Two flight batteries are strapped side by side on a drone's flat aluminium tray. Something must lie between them and the tray so that they neither creep nor chafe.

Datum: on the centreline of the tray's upper face, 88 mm ahead of its rear edge; y forward.
- Each pack is 64 mm wide, 195 mm long and weighs 2 kg. They lie 1 mm apart, either side of x = 0, with their middle at y = -5.
- Strap slots begin 63.25 mm out on both sides and must stay open.
- The tray's rear edge is at y = -88, apart from a tab in the middle that runs on to y = -140.
- Packs slide in and out from the rear after every flight.
- Vibration at about 65 Hz from the propellers; -20 to 50 °C, damp, sunlight.

Quantity: 3,000 a year.

What matters is grip and a little give, so this is a plain sheet of chloroprene rubber. It holds a smooth battery case well and stands weather. A steel-rule die cuts it in one stroke. Contact adhesive holds it to the tray, since packs sliding in and out would drag a loose sheet along.

The width is 126 mm. Its edges lie 63 mm out, just inside the strap slots at 63.25 mm, so the straps pass freely and the pad still supports nearly all of the packs' 129 mm. The length is 172 mm, which ends 2 mm short of the tray's rear edge, where an overhang would catch a pack being pushed in.

It is 1.5 mm thick: enough to keep the cases off the metal, while adding little height or mass. The corners have 6 mm radii, since a square corner is the first to lift when packs slide across it.

CAD program (OpenSCAD, mm):

```openscad
// Battery pad.

$fn = 96;

battery_pad = [126, 172, 1.5];
corner_radius = 6;

module centred(width, height, r) {
    offset(r)
        square([width - 2 * r, height - 2 * r], center = true);
}

linear_extrude(battery_pad[2])
    centred(battery_pad[0], battery_pad[1], corner_radius);
```
